A patrol robot for explosive atmospheres carries its electronics on one flat plate inside a welded steel housing. We need the supports that hold this plate off the floor.

- The floor is 5 mm steel and is a wall of the flameproof enclosure, so nothing may pierce it.
- The plate's underside lies 9 mm above the floor. The plate is 4 mm thick and has 6.6 mm holes for M6 x 10 screws, put in from above.
- Supports stand at x ±212, y ±135 mm from the middle. The floor starts to bend up 18 mm outboard of each centre.
- Plate, units and wiring weigh about 8 kg. Allow for jolts of 5 g, about 100 N on each support.
- 400 a year.

The floor can't be drilled, so the thread has to stand on top of it. A short round boss, welded on, does that. I turn it from S235 bar, which welds readily to the steel floor.

It is 9 mm high, the gap the plate asks for, and has an M6 thread through its whole length. The M6 x 10 screw passes 4 mm of plate and engages 6 mm, so its tip stops 3 mm short of the floor and can't jack the boss off its weld.

The diameter is 18 mm. That leaves 6 mm of wall round the thread and a broad seat for the plate, and keeps the weld 9 mm clear of the floor's bend. 100 N is little for an M6 thread. A 0.5 mm chamfer breaks the upper edge.

CAD program (FreeCAD, mm):

```python
"""Tray boss. Welded on the floor"""

import FreeCAD as App
import Part
from FreeCAD import Vector

LEAD = 0.5  # lead-in chamfers
WALL = 5
FLOOR_Z = 351
TRAY_Z = 365

height = TRAY_Z - FLOOR_Z - WALL

boss = Part.makeCylinder(18 / 2, height)
top_edge = [e for e in boss.Edges if e.CenterOfMass.z > height - 0.01]
boss = boss.makeChamfer(LEAD, top_edge)
boss = boss.cut(Part.makeCylinder(6 / 2, height + 2, Vector(0, 0, -1)))  # M6

result = boss
Part.show(result)
```
